In each arm of a toy hexacopter one part holds a motor beside a rotor shaft so that their gears stay in mesh. Datum: rotor axis, z up, +x outboard.

- Motor: 8.5 x 20 mm can, axis at x = -12.6, front face down at z = -4.2. It goes in from above with its 4.6 mm pinion already on. It gives off about 2 W at full speed.
- Two bushes, 6 mm outside and 2 mm long, start at z = -1.1 and 12.5.
- A 22.2 mm gear turns below, up to z = -5.3.
- The body offers cups of 3.75 mm bore at (-12.6, ±9.3), floor at -7.2, with screws of 1.7 mm from below.
- At (14.6, 0) a guard's screw clamps it between z = -1.0 and 0.2.
- A motor cap is screwed down at (-18, ±7.3) with 1.4 x 4 mm screws.
- Tooth force 1.1 N, lift 0.63 N. The centres may close by no more than 0.1 mm, where the tooth tips touch the roots.
- 300,000 a year.

The centre distance matters most, so motor socket and shaft tube belong in one piece, and one half of the mould forms the socket and the upper bush's seat. The lower bush's seat opens downward and comes from the other half. Its core pin must be centred in the tube's core, since an offset there moves the gear 1.5 times as far. PA6 stays stiff beside a warm motor. It swells a little with moisture, which opens the mesh and doesn't jam it.

Six crush ribs, 8.3 mm across, grip the 8.5 mm can and forgive its tolerance. The can stops on a ring with a 5.6 mm bore, through which the pinion passes. The ring ends at z = -4.9, 0.4 mm above the gear at its highest.

The tube holds each bush in a 5.92 mm seat, pressed to a shoulder. A web joins tube and socket against the tooth force.

A 1.2 mm plate ties everything together. Two posts reach down into the body's cups and take its screws. A 4.2 mm strut with a rib on top runs out to the guard's screw.

The part in OpenSCAD (millimetres):

```openscad
// Motor carrier.

$fn = 96;

RIB_DRAFT = 0.7;
LEAD_IN = 0.3;
WALL = 0.8;  // the body's floor, under the cups
RIB = 0.7;
POD_BOTTOM = -8;
PILOT = 1.35;
CLEAR = 2.0;
BOSS_D = 3.8;
CAP_SCREW_L = 4;
CAP_PILOT = 1.1;
CAP_BOSS_D = 3.2;
MODULE = 0.4;
PINION_TEETH = 9;
GEAR_TEETH = 54;
MOTOR_X = -MODULE * (PINION_TEETH + GEAR_TEETH) / 2;
MOTOR_L = 20;
MOTOR_FACE = -4.2;
BUSH_D = 6;
BUSH_W = 2;
BUSH_PRESS = 0.08;
LOWER_BUSH_Z = -1.1;
UPPER_BUSH_Z = 12.5;
BUSH_PROUD = 0.1;
PLATE_Z = LOWER_BUSH_Z + BUSH_PROUD;
PLATE_T = 1.2;
PLATE_TOP = PLATE_Z + PLATE_T;
TUBE_D = 8.1;
TUBE_BORE = 5.2;
TUBE_TOP = UPPER_BUSH_Z + BUSH_W - BUSH_PROUD;
SOCKET_D = 10.8;
SOCKET_BORE = 8.9;
SOCKET_TOP = 6;
SOCKET_DRAFT = 0.55;
STOP_T = 0.7;
STOP_BORE = 5.6;
// the ribs grip the can, 0.2 tight across
CRUSH_RIBS = 6;
CRUSH_BORE = 8.3;
CRUSH_D = 0.8;
CRUSH_L = 7;
CRUSH_LEAD = 1.5;
SIDE_SCREWS = [[MOTOR_X, 9.3], [MOTOR_X, -9.3]];
CAP_SCREWS = [[-18, 7.3], [-18, -7.3]];
TIP_SCREW = [14.6, 0];
STRUT_W = 4.2;
STRUT_RIB_H = 4;

floor = POD_BOTTOM + WALL;
eps = 0.01;

// A round post or pin, d across at z0, that narrows toward z1.
module post(d, z0, z1, draft = RIB_DRAFT) {
    high = abs(z1 - z0);
    tip = d / 2 - high * tan(draft);
    translate([0, 0, min(z0, z1)])
        cylinder(h = high, r1 = z1 > z0 ? d / 2 : tip, r2 = z1 > z0 ? tip : d / 2);
}

// A rib, length by width at z0, that narrows up toward z1.
module block(length, width, z0, z1, draft = RIB_DRAFT) {
    less = (z1 - z0) * tan(draft);
    translate([0, 0, z0])
        linear_extrude(height = z1 - z0, scale = [1 - 2 * less / length, 1 - 2 * less / width])
            square([length, width], center = true);
}

module plate() {
    translate([0, 0, PLATE_Z])
        linear_extrude(height = PLATE_T) {
            offset(r = BOSS_D / 2 + 0.1)
                polygon([SIDE_SCREWS[0], CAP_SCREWS[0], CAP_SCREWS[1], SIDE_SCREWS[1],
                         [0, -STRUT_W / 2], [0, STRUT_W / 2]]);
            hull() {
                circle(d = STRUT_W);
                translate(TIP_SCREW) circle(d = STRUT_W);
            }
        }
}

// A side screw's boss, chamfered at its foot.
module side_boss() {
    foot = BOSS_D / 2 - (PLATE_Z - floor) * tan(RIB_DRAFT);
    hull() {
        post(BOSS_D, PLATE_Z + eps, floor + LEAD_IN);
        translate([0, 0, floor])
            cylinder(h = LEAD_IN, r1 = foot - LEAD_IN, r2 = foot);
    }
}

module screw_hole(d) {
    cylinder(h = -2 * floor + 2 * eps, d = d, center = true);
}

// both bush seats, 6 x 2, with their lead-ins
module bush_seats() {
    seat = (BUSH_D - BUSH_PRESS) / 2;
    low = LOWER_BUSH_Z + BUSH_W;
    rotate_extrude()
        polygon([
            [0, PLATE_Z - eps], [seat + 0.3, PLATE_Z - eps],
            [seat + 0.3, PLATE_Z], [seat, PLATE_Z + 0.3], [seat, low],
            [TUBE_BORE / 2 - 0.15, low], [TUBE_BORE / 2, UPPER_BUSH_Z],
            [seat, UPPER_BUSH_Z], [seat, TUBE_TOP - 0.3], [seat + 0.3, TUBE_TOP],
            [seat + 0.3, TUBE_TOP + eps], [0, TUBE_TOP + eps]
        ]);
}

module crush_rib() {
    hull() {
        translate([0, 0, -eps]) cylinder(h = CRUSH_L + eps, d = CRUSH_D);
        post(CRUSH_D, CRUSH_L, CRUSH_L + CRUSH_LEAD, 12);
    }
}

// socket for an 8520 motor
module motor_socket() {
    translate([0, 0, MOTOR_FACE]) {
        difference() {
            post(SOCKET_BORE, 0, MOTOR_L, -SOCKET_DRAFT);
            for (i = [0 : CRUSH_RIBS - 1])
                rotate([0, 0, i * 360 / CRUSH_RIBS])
                    translate([(CRUSH_BORE + CRUSH_D) / 2, 0, 0])
                        crush_rib();
        }
        translate([0, 0, -STOP_T - eps])
            cylinder(h = 2 * STOP_T, d = STOP_BORE);
    }
    translate([0, 0, SOCKET_TOP - 0.7])
        cylinder(h = 0.7 + eps, r1 = SOCKET_BORE / 2, r2 = SOCKET_BORE / 2 + 0.35 + eps / 2);
}

difference() {
    union() {
        plate();
        post(TUBE_D, PLATE_Z, TUBE_TOP);
        translate([MOTOR_X, 0, 0]) {
            post(SOCKET_D, PLATE_Z, SOCKET_TOP);
            post(SOCKET_D, PLATE_Z + eps, MOTOR_FACE - STOP_T);
        }
        translate([MOTOR_X / 2 + 0.5, 0, 0])  // web from socket to tube
            block(5, RIB + 0.2, PLATE_TOP - eps, SOCKET_TOP - 1);
        translate([TIP_SCREW[0] / 2 + 0.5, 0, 0])  // rib along the strut
            block(8.4, RIB + 0.1, PLATE_TOP - eps, PLATE_TOP + STRUT_RIB_H);
        for (p = SIDE_SCREWS)
            translate(p) side_boss();
        for (p = CAP_SCREWS)
            translate(p) post(CAP_BOSS_D, PLATE_Z + eps, PLATE_TOP - CAP_SCREW_L);
    }
    for (p = SIDE_SCREWS)
        translate(p) {
            screw_hole(PILOT);
            post(PILOT + 2 * LEAD_IN + 2 * eps, floor - eps, floor + LEAD_IN, 45);
        }
    for (p = CAP_SCREWS)
        translate(p) screw_hole(CAP_PILOT);
    translate(TIP_SCREW) screw_hole(CLEAR);
    bush_seats();
    translate([MOTOR_X, 0, 0]) motor_socket();
}
```
